This shaft links the force knob of a hardness tester to the cam that lifts its weights, and tells the controller which force is set. Along its axis, from the machine's middle plane, it runs in two 8 mm bronze bushes between 35.5 and 47.5 mm on either side; it carries a cam with a set screw at −10, a detent wheel with one at 23.3 and a knob with one at 61, all M4 and in line, and the knob's bore ends at 69. A magnetic angle sensor's chip faces its left end at −60.75 and reads a disc magnet 6 mm across and 3 thick. A hand turns it with 0.2 N m, the cam presses on it with about 40 N at mid-span, and 400 are made a year.

The angle sensor settles the material: a magnetic steel shaft would draw off the magnet's field, so this one is stainless 304. It is turned from drawn bar and ground centreless to 7.97 mm, 0.03 under the bushes' bore.

It runs from −59 to 68 mm. The magnet is glued into a pocket 6.1 mm wide and 3 deep, flush with the left end, 1.75 mm from the chip.

Three flats, 6 mm long and 3 mm from the axis, take the set screws. They pass on the hand's torque, keep the three parts in step, and let burrs from the screws stay below the bore.

With 40 N in the middle of an 83 mm span the shaft bends by about 0.01 mm at 17 MPa, so 8 mm is ample.

The part in OpenSCAD (millimetres):

```openscad
// Force shaft. Not magnetic, as the angle sensor's magnet, poled across its diameter, sits in its left end; z = 0 on the machine's middle plane.

$fn = 96;

FORCE_SHAFT_D = 8;
FORCE_SHAFT_X = [-59, 68];
FORCE_FLAT = 3;
FORCE_FLAT_L = 6;
// the set screws
SPIRAL_LOCK = -10;
WHEEL_LOCK = 23.3;
KNOB_LOCK = 61;
MAGNET = [6, 3];

left = FORCE_SHAFT_X[0];
right = FORCE_SHAFT_X[1];
r = FORCE_SHAFT_D / 2 - 0.015;
eps = 0.01;

module block(x0, x1, y0, y1, z0, z1) {
    translate([x0, y0, z0])
        cube([x1 - x0, y1 - y0, z1 - z0]);
}

difference() {
    rotate_extrude()
        polygon([[0, left], [r - 0.3, left], [r, left + 0.3], [r, right - 0.5], [r - 0.5, right], [0, right]]);

    translate([0, 0, left - eps])
        cylinder(d = MAGNET[0] + 0.1, h = MAGNET[1] + eps);

    for (z = [SPIRAL_LOCK, WHEEL_LOCK, KNOB_LOCK])
        block(-r, r, FORCE_FLAT, r + eps, z - FORCE_FLAT_L / 2, z + FORCE_FLAT_L / 2);
}
```
